An optical encoder sits on the back of a motor: lamp below, glass disc in the middle, circuit board on top. This part holds lamp and board in register. Heights are from its seat; angles run clockwise, seen from the board's side.

- Seat: a flat recess, 64 H7, with M3 threads at radius 28.5 and 0, 125 and 240 degrees.
- Board: 59 mm round, underside at 16.15, held by M3 screws at radius 25.5 and 60, 180 and 305 degrees. Its height must be true to 0.03, as the reading gap depends on it.
- Lamp: in an insulating cup 7 mm across, foot at 4.5, at radius 17.5 and 90 degrees. Two wires leave under the cup and run outward.
- Spinning parts: a 16 mm sleeve through the middle, a 23 mm flange from 11 up, and the 39 mm disc from 13 to 14.

The place reaches about 115 C. Build rate is 10,000 a year.

The reading gap hangs on three post tops and on the foot they are measured from. Those are the only faces I machine. The rest is die-cast A380, tumbled to take off loose burrs.

Left as cast, the foot would miss the 0.03 on the board's height: a cast foot this wide is flat only to about 0.1 mm, and the posts shift or tilt with it when it is screwed down. So it is cast with 0.5 mm of stock underneath and milled flat to 0.01. The post tops are then milled from that face to 0.02, which makes 0.03 in all.

The foot is a 3 mm plate, 63.8 mm across, which drops into the recess and is centred by it. Its 22 mm hole clears the sleeve by 3 mm all round. The posts are 6.6 mm across at the top and widen downward with 2 degrees of draft. Their inner sides stay over 2 mm outside the disc. They are cast 0.5 mm too tall and milled to 16.15, then tapped M3, 7.3 mm deep.

A boss 7.5 mm high carries the lamp's cup in a pocket with its floor at 4.5 mm, so the cup is held round its foot. A slot right through the floor lets the two wires out toward the rim, clear of the disc. The uneven screw angles were given, and they let it fit only one way.

The model, in build123d:

```python
"""Encoder mount. Carries the lamp below the disc and the board above it; the origin is the middle of its foot.

It is built toward -z, the motor's rear: a height of 16.15 above the seat lies at z = -16.15.
"""

import math
from collections import namedtuple
from functools import cache
from build123d import *

FRONT_SEAM = -17
HOUSING_L = 142
REAR_SEAM = FRONT_SEAM - HOUSING_L
PLATE_T = 5
PAD_H = 6
PAD_FACE = REAR_SEAM - PLATE_T - PAD_H
STOCK = 0.5
DRAFT_IN = 3
LEAD_IN, CAST_R = 0.5, 0.6
Tap = namedtuple("Tap", "d pitch thread drilled")
DRILL_POINT = 140
M3_DEEP_TAP = Tap(3, 0.5, 7.3, 8.2)
M3_CLEAR = 3.4
TAIL_END = -177
MOUNT_D, MOUNT_T, MOUNT_HOLE_D = 64, 3, 22
MOUNT_SCREW_R, MOUNT_SCREW_ANGLES = 28.5, (0, 125, 240)  # uneven, so that each part fits one way only
POST_R, POST_ANGLES, POST_D = 25.5, (60, 180, 305), 6.6
TRACK_R = 17.5
LAMP_ANGLE = 90
LAMP_SEAT, LAMP_BOSS_D, LAMP_BOSS_H, LAMP_SLOT_W, LAMP_SLOT_END = 4.5, 11, 7.5, 4.2, 28
CUP_D = 7
HUB_WEB = 4
HUB_FLANGE_T = 2
DISC_T = 1
DISC_Z = TAIL_END - HUB_WEB - HUB_FLANGE_T
READ_GAP, SENSOR_H = 1.25, 0.9  # from the disc to the light sensor under the board, and that sensor's height; it reads at gaps from 1 to 2, and the gap grows a little in assembly and when hot
ENCODER_Z = DISC_Z - DISC_T - READ_GAP - SENSOR_H
POST_H = PAD_FACE - ENCODER_Z
UP, DOWN = (0, 0, 1), (0, 0, -1)


def turn(point, angle):
    c, s = math.cos(math.radians(angle)), math.sin(math.radians(angle))
    return (point[0] * c - point[1] * s, point[0] * s + point[1] * c, *point[2:])


def lean(height, angle):
    return height * math.tan(math.radians(angle))


def outline(corners, plane=Plane.XY):
    """A sketch through corners (x, y) or (x, y, radius)."""
    with BuildSketch(plane) as sketch:
        with BuildLine():
            FilletPolyline([c[:2] for c in corners], radius=[c[2] if len(c) > 2 else 0 for c in corners], close=True)
        make_face()
    return sketch.sketch


def section(corners):
    """Half a section through the axis, from corners (r, z)."""
    return outline(corners, Plane.XZ)


def ring(r0, r1, z0, z1):
    return section([(r0, z0), (r1, z0), (r1, z1), (r0, z1)])


def drafted(sketch, height, angle, way=UP):
    """The sketch extruded along way, its sides leaning in by the draft angle."""
    solids = []
    for face in sketch.faces():
        prism, foot = Solid.extrude(face, Vector(way) * height), Plane(face.center(), z_dir=way)
        solids.append(prism.draft([f for f in prism.faces() if abs(f.normal_at().dot(foot.z_dir)) < 0.5], foot, angle))
    return solids


def inside_corners(part, z=None):
    """The hollow edges of a casting, or those of them that lie at the height z."""
    sides = {}
    for face in part.faces():
        for edge in face.edges():
            sides.setdefault(edge, []).append(face.normal_at(edge @ 0.5))
    hollow = ShapeList(edge for edge, normals in sides.items() if normals[0].cross(normals[-1]).dot(edge % 0.5) < -0.3)
    return hollow if z is None else hollow.filter_by_position(Axis.Z, z - 0.01, z + 0.01)


@cache
def tapped(tap):
    """What drill and tap take out, from z = 0 down."""
    r, core = tap.d / 2, (tap.d - tap.pitch) / 2
    with BuildPart() as hole:
        revolve(section([(0, 0), (r, 0), (r, -tap.thread), (core, -tap.thread), (core, -tap.drilled), (0, -tap.drilled - lean(core, 90 - DRILL_POINT / 2))]), Axis.Z)
    return hole.part


def from_behind(z):
    return Location((0, 0, z), (180, 0, 0))


def behind(spots, z):
    """Places on a face that looks to the rear."""
    return [Pos(x, y) * from_behind(z) for x, y in spots]


MOUNT_SCREWS = [turn((MOUNT_SCREW_R, 0), a) for a in MOUNT_SCREW_ANGLES]
POSTS = [turn((POST_R, 0), a) for a in POST_ANGLES]
LAMP_AT = turn((TRACK_R, 0), LAMP_ANGLE)


@cache
def mount_casting():
    r = MOUNT_D / 2 - 0.1
    with BuildPart() as mount:
        revolve(section([(MOUNT_HOLE_D / 2, STOCK), (r - LEAD_IN - STOCK, STOCK), (r, -LEAD_IN), (r - 0.1, -MOUNT_T), (MOUNT_HOLE_D / 2 + 0.2, -MOUNT_T)]), Axis.Z)
        with BuildSketch(Plane.XY.offset(-MOUNT_T), mode=Mode.PRIVATE) as posts:
            with Locations(*POSTS):
                Circle(POST_D / 2 + lean(POST_H - MOUNT_T, 2))
        add(drafted(posts.sketch, POST_H + STOCK - MOUNT_T, 2, DOWN))
        with BuildSketch(Plane.XY.offset(-MOUNT_T), mode=Mode.PRIVATE) as boss:
            with Locations(LAMP_AT):
                Circle(LAMP_BOSS_D / 2 + 0.2)
        add(drafted(boss.sketch, LAMP_BOSS_H - MOUNT_T, DRAFT_IN, DOWN))
        fillet(inside_corners(mount.part), CAST_R)
        with BuildSketch(Plane.XY.offset(-LAMP_BOSS_H), mode=Mode.PRIVATE) as pocket:  # for the lamp's cup
            with Locations(LAMP_AT):
                Circle(CUP_D / 2 + 0.05 + lean(LAMP_BOSS_H - LAMP_SEAT, DRAFT_IN))
        add(drafted(pocket.sketch, LAMP_BOSS_H - LAMP_SEAT, DRAFT_IN), mode=Mode.SUBTRACT)
        with BuildSketch(Plane.XY.offset(-LAMP_BOSS_H), mode=Mode.PRIVATE) as slot:  # right through, for the lamp's pins and wires
            with Locations(Location(turn(((TRACK_R + LAMP_SLOT_END - LAMP_SLOT_W / 2) / 2, 0), LAMP_ANGLE), LAMP_ANGLE)):
                SlotCenterToCenter(LAMP_SLOT_END - LAMP_SLOT_W / 2 - TRACK_R, LAMP_SLOT_W + 2 * lean(LAMP_BOSS_H, DRAFT_IN))
        add(drafted(slot.sketch, LAMP_BOSS_H + STOCK, DRAFT_IN), mode=Mode.SUBTRACT)
        with Locations(*((x, y, (STOCK - MOUNT_T) / 2) for x, y in MOUNT_SCREWS)):
            Cone(M3_CLEAR / 2 + 0.15, M3_CLEAR / 2, MOUNT_T + STOCK, mode=Mode.SUBTRACT)
    return mount.part


with BuildPart() as mount:
    add(mount_casting())
    revolve(ring(0, MOUNT_D / 2, 0, STOCK), Axis.Z, mode=Mode.SUBTRACT)  # the foot is milled first, and the post tops from it
    revolve(ring(0, MOUNT_D / 2, -POST_H, -POST_H - STOCK), Axis.Z, mode=Mode.SUBTRACT)
    with Locations(*behind(POSTS, -POST_H)):
        add(tapped(M3_DEEP_TAP), mode=Mode.SUBTRACT)

result = mount.part
```
